- One of three stacked, interchangeable food trays in a steamer. Steam rises through all of them.
- Datum: centre of the seat's top plane. The seat is a ring with a 537 × 392 mm opening, corner radius 16 and a 3 mm rounded edge.
- The next tray must sit on this one as this one sits on the ring. A lid with a flat rim, 557 × 412 mm outside, also rests on it; its lip hangs 6 mm inside the opening.
- Each end wall carries a handle on four 4 mm rivets, at y ±68, 42.5 and 57.5 mm up.
- Food: 24 buns, 75 mm across and 70 tall, at least 5 mm apart, 4 kg in all; or dumplings from 30 mm.
- The lowest tray may be lifted with the whole 22 kg stack.
- Each tray may add 110 mm to the stack's height.
- 6,000 a year.

Any tray must fit any other, so the foot copies what the ring expects and the rim copies the ring. The foot enters 9 mm with 1.5 mm of play a side and tapers to lead in. Above it a 45° shoulder settles on the rounded edge and centres the tray, with no gasket to clean.

The tray is 0.8 mm 304, drawn, pierced and polished. Neck and bead are rolled afterwards, because they are undercuts that a punch couldn't leave. The bead stiffens the rim, and its flat top seats the lid.

The walls measure 545 × 400 mm outside. The flat floor, about 525 × 380 mm, takes six by four buns some 10 mm apart or more. Each tray adds 87 mm, which leaves 86 mm for food.

The 192 holes of 15 mm open 17% of the floor and can't pass a 30 mm dumpling.

The model, in FreeCAD:

```python
"""Tray."""

from math import atan2, copysign, cos, degrees, hypot, radians, sin, sqrt, tan
import FreeCAD as App
import Part
from FreeCAD import Vector

tray_w = 545
tray_d = 400
tray_r = 20
tray_pitch = 87
pan_t, step_r = 0.8, 2  # gauge of the pans, and centre-line radius of their steps
rim_out = 9
rim_h = 6
neck_in, neck_angle, curl_gap = 4, 60, 0.2  # behind its bead the wall is rolled inward; the next tray's 45 degree shoulder centres itself there
nest_depth, nest_play, nest_r, nest_taper = 9, 1.5, 3.6, 10  # the tapered foot that enters the tray below
steam_hole, steam_pitch, steam_holes = 15, (32, 30), (16, 12)  # floor 17% open
handle_l = 110
handle_h = 16
handle_z = 56
tab_w, tab_h, tab_rise, rivet_d, rivet_hole, rivet_pitch = 22, 31, 1.5, 4, 4.2, 15
tab_y = handle_h / 2 + tab_rise - tab_h / 2
rivets = [(s * (handle_l / 2 + tab_w - 2 * rivet_d - 1), tab_y + k * rivet_pitch / 2) for s in (-1, 1) for k in (-1, 1)]


def strip(points, radii, t, *onward):
    """Section of sheet along a centre line with rounded corners, which runs on by straight lengths and (radius, angle) curls."""
    legs = [(hypot(c - a, d - b), degrees(atan2(d - b, c - a))) for (a, b), (c, d) in zip(points, points[1:])]
    moves, trimmed = [], 0
    for (length, way), (_, next_way), radius in zip(legs, legs[1:], radii):
        trim = radius * tan(radians(abs(next_way - way) / 2))
        moves += [length - trimmed - trim, (radius, next_way - way)]
        trimmed = trim
    moves += [legs[-1][0] - trimmed, *onward]

    def sides(x, y, way):
        """The points on both faces of the sheet, square to the centre line."""
        a = radians(way)
        return [Vector(x - o * sin(a), 0, y + o * cos(a)) for o in (t / 2, -t / 2)]

    x, y = points[0]
    way = legs[0][1]
    here = sides(x, y, way)
    start = Part.LineSegment(*here)
    left, right = [], []
    for move in moves:
        a = radians(way)
        if isinstance(move, tuple):
            radius, turn = move
            r = copysign(radius, turn)
            cx, cy = x - r * sin(a), y + r * cos(a)
            m, e = radians(way + turn / 2), radians(way + turn)
            middle = sides(cx + r * sin(m), cy - r * cos(m), way + turn / 2)
            x, y, way = cx + r * sin(e), cy - r * cos(e), way + turn
            there = sides(x, y, way)
            for face, p, q, s in zip((left, right), here, middle, there):
                face.append(Part.Arc(p, q, s))
        else:
            x, y = x + move * cos(a), y + move * sin(a)
            there = sides(x, y, way)
            for face, p, q in zip((left, right), here, there):
                face.append(Part.LineSegment(p, q))
        here = there
    outline = [start, *right, Part.LineSegment(*here), *reversed(left)]
    return Part.Wire([curve.toShape() for curve in outline])


def rounded_rect(w, d, r, z=0):
    """Outline of a rounded rectangle, from the low end of its right side."""
    x, y = w / 2, d / 2
    k = r * (1 - sqrt(0.5))
    outline = [
        Part.LineSegment(Vector(x, r - y, z), Vector(x, y - r, z)),
        Part.Arc(Vector(x, y - r, z), Vector(x - k, y - k, z), Vector(x - r, y, z)),
        Part.LineSegment(Vector(x - r, y, z), Vector(r - x, y, z)),
        Part.Arc(Vector(r - x, y, z), Vector(k - x, y - k, z), Vector(-x, y - r, z)),
        Part.LineSegment(Vector(-x, y - r, z), Vector(-x, r - y, z)),
        Part.Arc(Vector(-x, r - y, z), Vector(k - x, k - y, z), Vector(r - x, -y, z)),
        Part.LineSegment(Vector(r - x, -y, z), Vector(x - r, -y, z)),
        Part.Arc(Vector(x - r, -y, z), Vector(x - k, k - y, z), Vector(x, r - y, z)),
    ]
    return Part.Wire([curve.toShape() for curve in outline])


def hoop(section, w=tray_w, d=tray_d, r=tray_r):
    """A section carried round a rounded rectangle."""
    profile = section.translated(Vector(w / 2, r - d / 2, 0))
    return rounded_rect(w, d, r).makePipeShell([profile], True, False).removeSplitter()


def pan(section, start, t, w=tray_w, d=tray_d, r=tray_r):
    """A hoop with a flat, perforated floor inside the start of its section."""
    inset, z = start
    outline = rounded_rect(w + 2 * inset, d + 2 * inset, r + inset, z - t / 2)
    (px, py), (nx, ny) = steam_pitch, steam_holes
    holes = [
        Part.makeCylinder(steam_hole / 2, t + 2, Vector((i - (nx - 1) / 2) * px, (j - (ny - 1) / 2) * py, z - t / 2 - 1))
        for i in range(nx)
        for j in range(ny)
    ]
    floor = Part.Face(outline).extrude(Vector(0, 0, t)).cut(holes)
    return hoop(section, w, d, r).fuse(floor)


bead_r, neck_x = (rim_h - pan_t) / 2, rim_h / 2 - neck_in
on_shoulder = lambda x: (x, x - neck_x - rim_h / 2 + sqrt(2) * (rim_h + pan_t) / 2)
foot_x, floor_mid = -neck_in - nest_play - pan_t / 2, pan_t / 2 - nest_depth
tray_foot = [(foot_x - 2 * nest_r, floor_mid), (foot_x - (on_shoulder(foot_x)[1] - floor_mid) * tan(radians(nest_taper)), floor_mid), on_shoulder(foot_x), on_shoulder(-pan_t / 2)]
foot_radii = [nest_r, step_r, step_r]


def tray_section():
    """Floor, foot, shoulder and upright wall; then the neck, and the bead, curled back to the wall."""
    a, flat = radians(neck_angle), rim_out - rim_h / 2 - neck_x
    x, z = neck_x - bead_r * cos(a), tray_pitch - rim_h / 2 - bead_r * sin(a)
    return strip([*tray_foot, (-pan_t / 2, z + (x + pan_t / 2) / tan(a)), (x, z)], [*foot_radii, step_r], pan_t,
                 (bead_r, -90 - neck_angle), flat, (bead_r, -180), rim_out - rim_h / 2 - curl_gap)


section = tray_section()

rivet_holes = [
    Part.makeCylinder(rivet_hole / 2, 2 * tray_w, Vector(-tray_w, x, handle_z + y), Vector(1, 0, 0))
    for x, y in rivets
]
tray = pan(section, tray_foot[0], pan_t).cut(rivet_holes)

result = tray
Part.show(result)
```
